The lower arm of a welding robot is held to its shoulder by a ring of M12 screws at the bottom of a round pocket. The pocket needs closing.
- Pocket: 128 mm across, 55 mm deep. The screw heads end 40 mm below its mouth.
- Round the mouth is a milled flat 159 mm across, with four M4 threads, 10 mm deep, on a 144 mm circle.
- Outside: spatter, grinding dust, the odd knock from a chair frame.
- It comes off only when the screws are checked.
- No pressure, no grease behind it.
- 200 caps a year.

Nothing inside comes near the mouth of the pocket, so the cap can be a flat disc without a dish or a rim. That makes it a plain laser-cut blank of S235, painted white. Steel takes hot spatter and knocks, and a moulded cap would need a tool for 200 pieces a year.

The disc is 156 mm across. It lies 1.5 mm inside the edge of the milled flat and covers a ring 14 mm wide round the pocket. The four 4.5 mm holes on the 144 mm circle run near the middle of that ring. At 3 mm thick the disc is stiff enough between screws that are about 100 mm apart to keep out spatter and grit. It has no gasket, and a laser-cut blank can be a tenth or two out of flat, so some fine grinding dust will creep in. That does the screw heads no harm.

The model, in build123d:

```python
"""Shoulder cap."""

import math
from collections import namedtuple
from build123d import *

CLEAR = {3: 3.4, 4: 4.5, 5: 5.5, 6: 6.6, 8: 9, 10: 11, 12: 13.5, 16: 18}  # ISO 273 hole
CAP_HEAD = {3: 5.5, 4: 7, 5: 8.5, 6: 10, 8: 13, 10: 16, 12: 18, 16: 24}  # ISO 4762
Cycloid = namedtuple("Cycloid", "kind ratio rated peak flange flange_t body below top pcd count screw out out_z out_pcd out_count out_screw motor motor_z grams")
SHOULDER_RV = Cycloid("compact size 80", 121, 784, 1960, 190, 20, 160, 37, 30, 175, 16, 8, 135, 39, 100, 8, 12, 130, -80, 9300)
HUB_CAP_T = 3


def ring(pcd, count, start=0.0):
    return [(pcd / 2 * math.cos(a), pcd / 2 * math.sin(a)) for a in (math.radians(start + 360 * k / count) for k in range(count))]


def plate(outline, t, holes=()):
    """A flat piece on z = 0 from its outline and its (diameter, places) holes."""
    with BuildPart() as piece:
        with BuildSketch():
            add(outline)
            for d, points in holes:
                with Locations(*points):
                    Circle(d / 2, mode=Mode.SUBTRACT)
        extrude(amount=t)
    return piece.part


def disc(d):
    return Face(Wire.make_circle(d / 2))


def hub_pocket(reducer):
    return reducer.out_pcd + CAP_HEAD[reducer.out_screw] + 10


def hub_cap_holes(reducer):
    return ring(hub_pocket(reducer) + 16, 4, 45)


reducer = SHOULDER_RV

result = plate(disc(hub_pocket(reducer) + 28), HUB_CAP_T, [(CLEAR[4], hub_cap_holes(reducer))])
```
